Servo motor shaft, up to 6000 rpm, 4.5 Nm peak. Positions in mm behind the mounting face; minus is in front.

- Output: 14 h6, ending at -30; keyway 5 wide, 3 deep, 20 long; M5 end thread. A customer's hub must not touch the pilot, which ends at -3.
- Front bearing, 15 bore, 0 to 9, held both ways with a 15 x 1 snap ring in front.
- Rotor core with end rings, 16.5 to 62.5, bore 16, pressed on from behind. The sheets carry a 3.9 wide tab reaching in to 7.05 from the axis.
- Rear bearing, 10 bore, 72 to 80, then a 9 hole in the frame.
- Encoder hub, 6 bore, 84 to 91.2, M3 set screw at 86.5.

Loads are 245 N across at -18 and 88 N along. Bearing reactions are 322 N front and 77 N rear. The encoder and the 0.5 air gap need all seats true to each other. 40,000 a year.

All seats must share one axis, so I turn the shaft from C45 bar and grind them in one holding between centres.

Its largest diameter is a 19 collar from 9 to 16.5. The front bearing stops on one side of it and the rotor core on the other. Behind it the shaft steps down from 16 to 13, 10, 8 and 6, so each piece slides freely to its own seat. The core seat is 16.015, a light press. A slot 4 wide, its floor 6.9 from the axis, takes the tabs that back it up.

Reliefs 0.2 deep let the wheel run out at both bearing shoulders. Bending stress is highest at the front one: 77.1 x 0.0681 = 5.25 Nm on 305 mm³ gives 17 MPa, which C45 carries easily.

The core seat has a third relief at the collar, 0.2 deep (15.6 across) from 16.5 to 17.6. Without it the wheel leaves a radius in that corner, which holds the square-edged front end ring off the collar. The ring is 2 thick, so it still grips the seat over 0.9.

A bevelled step from 14 to 15, ending at -4, stops the customer's hub at least 1 mm before the pilot if its bore is chamfered by 0.5 or less. A 1 mm chamfer leaves 0.5, and one of 1.5 lets the hub touch, so the motor's data sheet must limit the chamfer to 1 mm. The tail has a flat 0.5 deep for the set screw, so a burr there cannot jam the hub.

The part in build123d (millimetres):

```python
"""Shaft."""

from math import radians, tan
from build123d import *

PILOT_H = 3
LEAD = 0.3
POINT = 140
MOUTH = 0.15
SHAFT_TAP = (5, 0.8, 13.6, 15.5, POINT)
FRONT_BEARING, REAR_BEARING = (15, 32, 9, 20.4), (10, 26, 8, 15.1)
JOURNAL_GRIP = 0.005
REAR_BEARING_Z = 72
SHAFT_D, SHAFT_OUT, STEP_Z = 14, 30, -PILOT_H - 1  # a hub seats on the step, clear of the pilot
KEY_W, KEY_DEPTH, KEY_L, KEY_START = 5, 3, 20, 2
CLIP_D = 14.3
CLIP_W = 1.1
COLLAR_D, CORE_BORE, CORE_GRIP, NECK_D, SEAL_D, STUB_D = 19, 16, 0.015, 13, 8, 6
TAB_SLOT_W, TAB_FLOOR = 4, 6.9  # slot for the tabs of the rotor sheets
HUB_Z, TAIL_Z, FLAT_DEPTH, FLAT_L, RELIEF = 84, 91, 0.5, 4, 0.2
SHEET = 0.35
SHEETS = 120
STACK_Z = 18.5
STACK_L = SHEET * SHEETS  # stacks and packs are built to length within 0.2, varnish included; the count is nominal
STACK_END_Z = STACK_Z + STACK_L
BALANCE_T = 2
SET_SCREW_Z = 2.5
DOWN = (Align.CENTER, Align.CENTER, Align.MAX)
CUT = Mode.SUBTRACT


def slope(angle):
    return tan(radians(angle))


def turned(*profile, radii=None):
    """A solid of revolution about Z through (r, z) points; radii rounds the corners that it numbers."""
    with BuildPart() as part:
        with BuildSketch(Plane.XZ) as section:
            with BuildLine():
                Polyline(*profile, close=True)
            make_face()
            for k, r in (radii or {}).items():
                fillet(section.vertices().sort_by_distance(profile[k])[0], r)
        revolve(axis=Axis.Z)
    return part.part


def tapped(d, pitch, tap_depth, drill_depth, point):
    """A blind tapped hole down from z = 0."""
    core = (d - pitch) / 2
    return turned((0, 1), (d / 2 + MOUTH, 1), (d / 2 + MOUTH, 0), (d / 2, -MOUTH), (d / 2, -tap_depth), (core, -tap_depth), (core, -drill_depth),
                  (0, -drill_depth - core * slope(90 - point / 2)))


def shaft_profile(grinding=0.0):
    """(r, z) from the output end to the tail, without grooves; the ground seats grow by grinding."""
    out, front, rear = SHAFT_D / 2 + grinding, (FRONT_BEARING[0] + JOURNAL_GRIP) / 2 + grinding, (REAR_BEARING[0] + JOURNAL_GRIP) / 2 + grinding
    core, stub = (CORE_BORE + CORE_GRIP) / 2 + grinding, (STUB_D - 0.02) / 2 + grinding
    core_z, core_end, rear_end = STACK_Z - BALANCE_T, STACK_END_Z + BALANCE_T + 1, REAR_BEARING_Z + REAR_BEARING[2] + 0.5
    return [(out - 0.5, -SHAFT_OUT), (out, 0.5 - SHAFT_OUT), (out, STEP_Z - 0.5), (front, STEP_Z), (front, FRONT_BEARING[2]),
            (COLLAR_D / 2, FRONT_BEARING[2]), (COLLAR_D / 2, core_z), (core, core_z), (core, core_end - 1), (core - 0.4, core_end),
            (NECK_D / 2, core_end), (NECK_D / 2, REAR_BEARING_Z), (rear, REAR_BEARING_Z), (rear, rear_end - 0.5), (rear - 0.3, rear_end),
            (SEAL_D / 2, rear_end), (SEAL_D / 2, HUB_Z), (stub, HUB_Z), (stub, TAIL_Z - LEAD), (stub - LEAD, TAIL_Z)]


# Grooves, each CLIP_W wide: the snap ring's, then the reliefs at the front bearing, the rear bearing and the core's front end ring
SHAFT_GROOVES = [(CLIP_D, -CLIP_W), (FRONT_BEARING[0] - 2 * RELIEF, FRONT_BEARING[2] - CLIP_W), (REAR_BEARING[0] - 2 * RELIEF, REAR_BEARING_Z),
                 (CORE_BORE - 2 * RELIEF, STACK_Z - BALANCE_T)]
KEY_Z = KEY_START + KEY_L / 2 - SHAFT_OUT
TAB_SLOT_Z = STACK_Z + 0.1, STACK_END_Z + BALANCE_T + 1 + TAB_SLOT_W  # where the cutter stops and starts
CENTRE_D = 2.5

with BuildPart() as part:
    add(turned((0, -SHAFT_OUT), *shaft_profile(), (CENTRE_D / 2, TAIL_Z), (0, TAIL_Z - CENTRE_D / 2 / slope(30))))
    for d, z in SHAFT_GROOVES:
        add(turned((d / 2, z), (COLLAR_D, z), (COLLAR_D, z + CLIP_W), (d / 2, z + CLIP_W)), mode=CUT)
    with Locations(Location((0, 0, -SHAFT_OUT), (180, 0, 0))):
        add(tapped(*SHAFT_TAP), mode=CUT)
        Cone(SHAFT_TAP[0] / 2 + 0.8 - 2 * slope(30), SHAFT_TAP[0] / 2 + 0.8, 2, align=DOWN, mode=CUT)
    with BuildSketch(Plane.XZ.offset(-SHAFT_D / 2)):
        with Locations((0, KEY_Z)):
            SlotOverall(KEY_L, KEY_W, rotation=90)
    extrude(amount=KEY_DEPTH, mode=CUT)
    with BuildSketch(Plane.XZ.offset(-TAB_FLOOR)):
        with Locations((0, sum(TAB_SLOT_Z) / 2)):
            SlotCenterToCenter(TAB_SLOT_Z[1] - TAB_SLOT_Z[0], TAB_SLOT_W, rotation=90)
    extrude(amount=-CORE_BORE / 2, mode=CUT)
    with Locations((0, STUB_D / 2, HUB_Z + SET_SCREW_Z)):  # flat for the hub's set screw
        Box(STUB_D, 2 * FLAT_DEPTH, FLAT_L, mode=CUT)

result = part.part
```
